The 12 V output of a server power supply, 61.7 A, must cross 14.5 mm of circuit board whose foil is too thin to carry it alone. The board is 1.6 mm thick and has two plated slots, 1.6 x 5.3 mm with round ends, in line at that spacing; small parts up to 2.5 mm high stand in the 7.5 mm midway between them. Cooling air flows along the line of the slots, and there are 30 mm of free height. The part is soldered together with the board's other leads, which reach 3.2 mm down from the board's top. 100,000 are needed a year.

Copper set on edge uses the free height, takes little board area and lies along the air. The bar is blanked flat from 1.2 strip, tumbled and tinned for soldering; it has no bends.

It is 19 long and 20 high. An arch 3 high and 8.2 long clears the small parts and leaves 17 × 1.2 = 20.4 mm² above them, so the bar runs at 61.7 / 20.4 = 3 A/mm².

One leg, 4.5 wide, fills each slot with a little play and reaches 3.2 down, like the other leads. The legs are the narrow place: 5.4 mm², or 11 A/mm². Over the board's 1.6 that loses only 61.7² × 1.75e-5 × 1.6 / 5.4 = 0.02 W each. Beside each leg the lower edge runs on for 0.9 toward the arch. The first 0.4 lies over the end of the slot and the other 0.5 rests on the board, which sets the height and keeps the bar level for soldering.

CAD program (OpenSCAD, mm):

```openscad
/*
Plus busbar. Stands upright on its legs, along the air, and bridges the small parts between them.

PLUS_BAR gives the bar's x and the y of each leg, as placed in the power supply; z = 0 is the board's top.
*/

$fn = 96;

PLUS_BAR = [13, [287.1, 301.6]];
BUS_T = 1.2;
BUS_H = 20;
BUS_ARCH = 3;
BUS_LEG = 4.5;
BUS_SEAT = 0.9;
LEAD_L = 3.2;

x = PLUS_BAR[0];
legs = PLUS_BAR[1];
front = legs[0] - BUS_LEG / 2;
back = legs[1] + BUS_LEG / 2;
start = legs[0] + BUS_LEG / 2 + BUS_SEAT;
end = legs[1] - BUS_LEG / 2 - BUS_SEAT;

// Centred rectangle with rounded corners
module rounded_rect(size, r) {
    hull()
        for (i = [-1, 1], j = [-1, 1])
            translate([i * (size[0] / 2 - r), j * (size[1] / 2 - r)])
                circle(r);
}

module blank(r = 2) {
    hull() {
        translate([front, 0])
            square([back - front, BUS_H - r]);
        for (y = [front + r, back - r])
            translate([y, BUS_H - r])
                circle(r);
    }
}

module arch() {
    translate([(start + end) / 2, 0])
        rounded_rect([end - start, 2 * BUS_ARCH], 1);
}

module leads() {
    for (y = legs)
        translate([y, 0])
            rounded_rect([BUS_LEG, 2 * LEAD_L], 0.6);
}

// Side profile, drawn in y and z, extruded along x
translate([x - BUS_T / 2, 0, 0])
    rotate([90, 0, 90])
        linear_extrude(BUS_T)
            union() {
                difference() {
                    blank();
                    arch();
                }
                leads();
            }
```
